A small tubeless wheel is built from two halves, joined back to back and to a hub. This is the half that carries the valve.

- Datum: the plane where the halves meet, and the wheel's axis.
- The hub is 47.6 mm in diameter.
- The tyre is a 13 × 5.00-6. It needs a 152.4 mm bead seat and 82.5 mm between the flanges of the complete wheel.
- The beads are levered on over the flange, so the wheel needs a well between the seats.
- The snap-in valve takes an 11.5 mm hole and must be reached from outside.
- Pressure is up to 2 bar; a bump loads the wheel with 1,200 N.
- The other half is the same but for the valve.
- 6,000 a year, and as many of the other half.

With 12,000 near-identical halves a year, one drawing die pays, and only the valve hole sets this half apart. I draw it from 1.9 mm DC01, a cold-rolled steel of drawing quality.

From a 48 mm hub hole the web runs flat to about 50 mm radius, where it lies against the other half. It then slopes away at 44 degrees to the bead seat. Two such slopes back to back form the well that the beads drop into during fitting. The seat tapers slightly, and the flange ends at 176 mm diameter. Every wall opens outward, so the piece leaves the die freely, and the bends have a 4.8 mm radius on the sheet's middle.

At 2 bar the air pushes the sloping webs apart with about 2 kN. The tyre's beads push the flanges apart with about 5 kN more, from the air on the sidewalls between the seat and the tyre's widest part, at about 117 mm radius. The seam weld between the halves carries all 7 kN, about 22 N per millimetre of its length, as well as sealing. The valve hole is pierced square to the slope at 62 mm radius.

The model, in FreeCAD:

```python
"""Outer rim."""

from math import atan2, cos, radians, sin, tan, degrees

import FreeCAD as App
import Part
from FreeCAD import Vector

SHEET = 1.9
TYRE_W = 127
RIM_LINE = ((50, SHEET / 2), (73.8, 24), (75.3, 42.2), (82, 42.2), (90, 47))  # middle of the sheet: radius, height
RIM_D, RIM_R, RIM_BORE = 176, 4.8, 48  # the bead seat takes a 6 inch tyre
VALVE_R = 62
VALVE_HOLE = 11.5
DISH = degrees(atan2(RIM_LINE[1][1] - RIM_LINE[0][1], RIM_LINE[1][0] - RIM_LINE[0][0]))
VALVE_SEAT = Vector(VALVE_R, 0, RIM_LINE[0][1] + (VALVE_R - RIM_LINE[0][0]) * tan(radians(DISH)))
VALVE_AXIS = Vector(-sin(radians(DISH)), 0, cos(radians(DISH)))


def rim_side(offset, line=RIM_LINE):
    """Ends of the straights on one face of the sheet, from the bore outwards.

    Between two straights comes the middle of their bend.
    """
    points = [Vector(r, 0, z) for r, z in ((RIM_BORE / 2, SHEET / 2), *line)]
    dirs = [(b - a).normalize() for a, b in zip(points, points[1:])]
    shifts = [Vector(-d.z, 0, d.x) * offset for d in dirs]
    side = [points[0] + shifts[0]]
    for i, corner in enumerate(points[1:-1]):
        half = dirs[i].getAngle(dirs[i + 1]) / 2
        setback = RIM_R * tan(half)
        inward = (dirs[i + 1] - dirs[i]).normalize()
        along = (dirs[i] + dirs[i + 1]).normalize()
        side.append(corner - dirs[i] * setback + shifts[i])
        side.append(corner + inward * (RIM_R / cos(half) - RIM_R) + Vector(-along.z, 0, along.x) * offset)
        side.append(corner + dirs[i + 1] * setback + shifts[i + 1])
    side.append(points[-1] + shifts[-1])
    return side


def rim_section():
    lower = rim_side(-SHEET / 2)
    upper = rim_side(SHEET / 2)[::-1]
    edges = []
    for side, following in ((lower, upper), (upper, lower)):
        # straights and bends take turns
        for i in range(0, len(side) - 1, 3):
            edges.append(Part.LineSegment(side[i], side[i + 1]).toShape())
            if i + 3 < len(side):
                edges.append(Part.Arc(side[i + 1], side[i + 2], side[i + 3]).toShape())
        edges.append(Part.LineSegment(side[-1], following[0]).toShape())
    return Part.Face(Part.Wire(edges))


def make_inner_rim():
    envelope = Part.makeCylinder(RIM_D / 2, TYRE_W, Vector(0, 0, -TYRE_W / 2))
    return rim_section().revolve(Vector(0, 0, 0), Vector(0, 0, 1), 360).common(envelope)


valve_hole = Part.makeCylinder(VALVE_HOLE / 2, 3 * SHEET, VALVE_SEAT - VALVE_AXIS * (3 * SHEET / 2), VALVE_AXIS)

result = make_inner_rim().cut(valve_hole)
Part.show(result)
```
